One motor and four gear stages drive each track of a toy tank. This part houses them behind a lid. Datum: wheel axle, with the lid's joint at z = 0 and z outward.
- Axle: its 3 mm end, with a 0.3 mm chamfer, stops at z = -19.2 and turns here at 107 rpm. It presses sideways with up to 40 N when the toy is leaned on and stalls.
- Fixed gear pin: 3 x 20 mm at x = -14, from z = -18.2.
- Gears up to 21.7 mm across turn about both, from z = -15.4 to the joint.
- Motor at x = -27.5: front at z = -17.4, 25 mm long, 20.1 mm across with flats 15.1 mm apart in x. Terminals at its rear, at y = ±6.6.
- Lid: 2.2 mm screws at (-34.9, -10.9) and (10.9, 10.9), 1.6 mm pegs at the other two corners.
- Mounting: 2.6 mm screws from outside at (-40.5, 0) and (16.5, 0).
- Room: y within ±14, z down to -50; inward of z = -18, x above -38.
- 100,000 a year.

Gears, pin, axle and motor all load from the joint side, so I make one deep box with everything open to that face. It is moulded in acetal, because the steel axle can then run in it without a bush. The bearing is 3.15 mm across and straight for 3.2 mm, of which the axle, less its chamfer, fills 2.7 mm: 40 / (3 x 2.7) = 4.9 MPa, which acetal carries. Above it the bore opens slightly, for draft.

The pin stands in a tighter seat of 3.03 mm, 2.7 mm deep.

The gear chamber is 16.2 mm deep with 1.6 mm walls. From its floor a pocket follows the motor's can. The flats take the motor's torque, and thin ribs centre it. A 7 x 16 mm window at the end lets the terminals out.

All four corners have the same 1.75 mm hole: two take the lid's screws and two its pegs. Two ears, 8 mm deep, take the mounting screws. The corner bosses are cored from behind, so walls stay even.

CAD program (build123d, mm):

```python
"""Gear case."""

import math
from build123d import *

DRAFT = 0.75
RIB_DRAFT = 0.6
SMALL_PILOT = 1.75
SMALL_BOSS = 4.6
LARGE_PILOT = 2.1
LARGE_BOSS = 5.6
JOURNAL_D = 3
PLAY = 0.15
MODULE = 0.5
MOTOR_TEETH, SMALL_TEETH, LARGE_TEETH = 12, 14, 42
PIN_X = -MODULE * (SMALL_TEETH + LARGE_TEETH) / 2
MOTOR_X = PIN_X - MODULE * (MOTOR_TEETH + LARGE_TEETH) / 2
GEAR_Z = (-15.4, -11.7, -8)
PIN_Z = -18.2
CASE_DEPTH = 16.2
CASE_WALL = 1.6
CASE_R = 2.6
CASE_CORNERS = [(-34.9, -10.9), (10.9, -10.9), (10.9, 10.9), (-34.9, 10.9)]
CASE_EARS, MOTOR_Z = [(-40.5, 0), (16.5, 0)], -17.4
MOTOR_D = 20.1
MOTOR_FLATS = 15.1
MOTOR_L = 25
CUT, KEEP = Mode.SUBTRACT, Mode.INTERSECT


def slope(angle):
    return math.tan(math.radians(angle))


def post(d, root, tip, draft=DRAFT, mode=Mode.ADD):
    """A round boss or core pin along z: d across at its tip, wider toward its root."""
    wide = d / 2 + abs(tip - root) * slope(draft)
    with Locations((0, 0, (root + tip) / 2)):
        if draft:
            Cone(*((wide, d / 2) if root < tip else (d / 2, wide)), abs(tip - root), mode=mode)
        else:
            Cylinder(d / 2, abs(tip - root), mode=mode)


def seat(d, mouth, floor):
    """A straight hole along z with a lead-in at its mouth."""
    post(d, mouth, floor, 0, CUT)
    post(d, mouth, mouth + math.copysign(0.3, floor - mouth), 45, CUT)


def pilot(d, mouth, floor):
    """A drafted hole for a thread-forming screw, d across half way down."""
    post(d - abs(floor - mouth) * slope(RIB_DRAFT), mouth, floor, RIB_DRAFT, CUT)
    post(d, mouth, mouth + math.copysign(0.3, floor - mouth), 45, CUT)


def rib(x, y, long, wide, root, tip, r=0, draft=RIB_DRAFT, mode=Mode.ADD):
    """A drafted rib, pad or pocket along z: long by wide at its tip, larger toward its root."""
    faces = []
    for z, grow in ((root, abs(tip - root) * slope(draft)), (tip, 0)):
        with BuildSketch(Plane(origin=(x, y, z))) as outline:
            RectangleRounded(long + 2 * grow, wide + 2 * grow, r + grow) if r else Rectangle(long + 2 * grow, wide + 2 * grow)
        faces.append(outline.sketch.face())
    loft(faces, ruled=True, mode=mode)


def outline(points):
    with BuildSketch() as shape:
        with BuildLine():
            Polyline(*points, close=True)
        make_face()
    return shape.sketch


def case_box(depth, root, tip, mode=Mode.ADD):
    """The gear chamber at a depth under its outside."""
    (x0, y0), _, (x1, y1), _ = CASE_CORNERS
    r = CASE_R - depth + tip * slope(RIB_DRAFT) * (tip < 0)
    rib((x0 + x1) / 2, 0, x1 - x0 + 2 * r, y1 - y0 + 2 * r, root, tip, r, mode=mode)


def motor_pocket(grow, root, tip, mode=Mode.ADD):
    """The can of the 130 motor, grown by that much at the tip."""
    sections = []
    for z, more in ((root, grow + abs(tip - root) * slope(RIB_DRAFT)), (tip, grow)):
        with BuildSketch(Plane(origin=(MOTOR_X, 0, z))) as section:
            Circle(MOTOR_D / 2 + more)
            Rectangle(MOTOR_FLATS + 2 * more, 2 * MOTOR_D, mode=KEEP)
        sections.append(section.sketch.face())
    loft(sections, ruled=True, mode=mode)


back, floor = MOTOR_Z - MOTOR_L, -CASE_DEPTH
with BuildPart() as room:
    case_box(CASE_WALL, 1, floor)
    with Locations(*CASE_CORNERS):
        post(SMALL_BOSS, floor - 1, 1, RIB_DRAFT, CUT)
    with Locations((PIN_X, 0)):
        post(5, floor - 1, GEAR_Z[0] - 0.1, mode=CUT)
    post(5.4, floor - 1, GEAR_Z[1] - 0.1, mode=CUT)
    motor_pocket(0.1, floor, back)
    for s in (-1, 1):  # ribs that centre the motor
        with BuildSketch(Plane.YZ.offset(MOTOR_X + s * (MOTOR_FLATS / 2 + 0.53))):
            add(outline([(-0.6, back), (0.6, back), (0.3, MOTOR_Z), (-0.3, MOTOR_Z)]))
        extrude(amount=0.5, both=True, mode=CUT)
    rib(MOTOR_X, 0, 7, 16, back + 1, back - 3, 1, 0)  # window for the terminals
with BuildPart() as case:
    case_box(0, 0, floor - CASE_WALL)
    motor_pocket(CASE_WALL, floor - CASE_WALL + 0.5, back - CASE_WALL)
    rib(PIN_X - 2, 0, 10, 6, floor - 1, PIN_Z - 1.8, 2.9)
    post(6, floor - 1, PIN_Z - 2.8)
    for x, y in CASE_EARS:
        rib(x - math.copysign(1.5, x), y, LARGE_BOSS + 3, LARGE_BOSS, 0, -8, LARGE_BOSS / 2 - 0.1)
    add(room.part, mode=CUT)
    with Locations(*CASE_CORNERS):
        pilot(SMALL_PILOT, 0, -6)
        post(1.9, floor - CASE_WALL, -7.6, mode=CUT)
    with Locations(*CASE_EARS):
        pilot(LARGE_PILOT, 0, -8)
    with Locations((PIN_X, 0)):
        seat(JOURNAL_D + 0.03, GEAR_Z[0] - 0.1, PIN_Z)
    post(JOURNAL_D + PLAY, PIN_Z + 2, PIN_Z - 1.2, 0, CUT)
    post(JOURNAL_D + PLAY, GEAR_Z[1] - 0.1, PIN_Z + 2, RIB_DRAFT, CUT)
    post(JOURNAL_D + PLAY, GEAR_Z[1] - 0.1, GEAR_Z[1] - 0.4, 45, CUT)

result = case.part
```
